- This closes the underside of a long, narrow wheeled truck that carries one end of a cutting machine, and holds two travel sensors.
- Datum: inner face of the outer side wall, middle of the truck's length, floor underside.
- Side walls: inner faces at 0 and 149 mm.
- At each end, a roller plate may start 772 mm from the middle.
- Two partitions stand on the floor, 387 mm either side of the middle.
- Two 20 mm thick strikers join the underside 680 mm either side. Each may take 5.6 kN along the truck, 72 mm below the floor, shared with the walls.
- Sensors: 18 mm high, hung below on M3 screws 20 mm apart, 10 mm from the datum wall and 190 mm either side of the middle. The cams they sense pass 20.5 mm below the floor.
- Sensor leads enter at mid-length, 72.5 mm from the wall, through a grommet for a 30 mm hole.
- Sparks and dust below; 120 a year.

A flat plate does this job, so it is laser-cut S235, 149 × 1,524 × 6 mm, welded between the walls and painted with the truck. S235 welds directly to the rest of the frame.

The length stops 10 mm short of each roller plate, which leaves room for its weld. Across the full width, the striker's 5.6 kN pulls with only 5,600 / (149 × 6) = 6 MPa. Its tipping moment must go into the walls, since the floor alone would reach 5,600 × 72 / (149 × 6² / 6) = 451 MPa. The sensor screws set the thickness: 6 mm gives an M3 thread two diameters of hold, without nuts inside a closed box.

Four M3 holes place the sensors over the cams. With 18 mm of sensor under the plate, 2.5 mm of air remains. The 30 mm hole in the middle brings both leads up into the truck, away from the sparks.

The model, in OpenSCAD:

```openscad
// Truck floor, in the truck's coordinates: the outer wall's inner face lies at x = 35, the middle of the length at y = 0 and the floor's underside at z = 232.

$fn = 96;

TRUCK_L = 1700;
END_T = 8;
TRUCK_X = [25, 190];
ROOM_X = [35, 184];
WALL_Y = TRUCK_L / 2 - END_T;
TRUCK_MID = (TRUCK_X[0] + TRUCK_X[1]) / 2;
FLOOR_Z = [232, 238];
ROLLER_Y = 807;
LIMIT_X = 45;
LIMIT_YS = [-190, 190];
SENSOR_SCREWS = [-10, 10];
NOTCH_Y = 2 * ROLLER_Y - WALL_Y;
FLOOR_L = 2 * NOTCH_Y - 20;
FLOOR_T = FLOOR_Z[1] - FLOOR_Z[0];
eps = 0.01;

// Hole through the floor at x, y.
module hole(x, y, d) {
    translate([x, y, FLOOR_Z[0] - eps])
        cylinder(d = d, h = FLOOR_T + 2 * eps);
}

difference() {
    translate([ROOM_X[0], -FLOOR_L / 2, FLOOR_Z[0]])
        cube([ROOM_X[1] - ROOM_X[0], FLOOR_L, FLOOR_T]);

    for (y = LIMIT_YS, s = SENSOR_SCREWS)
        hole(LIMIT_X, y + s, 3);

    hole(TRUCK_MID, 0, 30);
}
```
